- Shows the robot's type, serial number and electrical ratings for the machine's whole life.
- Place: the flat top of the connector box at the robot's foot, painted steel, 76 × 200 mm between a bend and the base casting.
- The box is sealed against dust, so its top may not be pierced.
- Surroundings: welding spatter, grinding dust, wiping with solvent.
- No load. One for each robot, 400 a year, each with its own number.

A printed film would burn under spatter, so the plate is metal: 5052 aluminium, which doesn't rust and takes lasting marks. Since the box may not be pierced, there are no holes, and adhesive holds it over its full face. At 0.5 mm it is light enough for that and lies flat on the panel.

The size is 73 × 190 mm. It uses nearly all of the flat, so the text can be large, and still keeps 1.5 mm from the bend and the casting and 5 mm from each end. Corners of 3 mm radius leave no sharp point to catch a cloth and start peeling. The outline is cut by laser, which needs no tool.

The part in CadQuery (millimetres):

```python
"""Rating plate."""

import cadquery as cq

RATING_PLATE = (73, 190, 0.5)


result = cq.Workplane("XY").rect(*RATING_PLATE[:2]).extrude(RATING_PLATE[2]).edges("|Z").fillet(3)
```
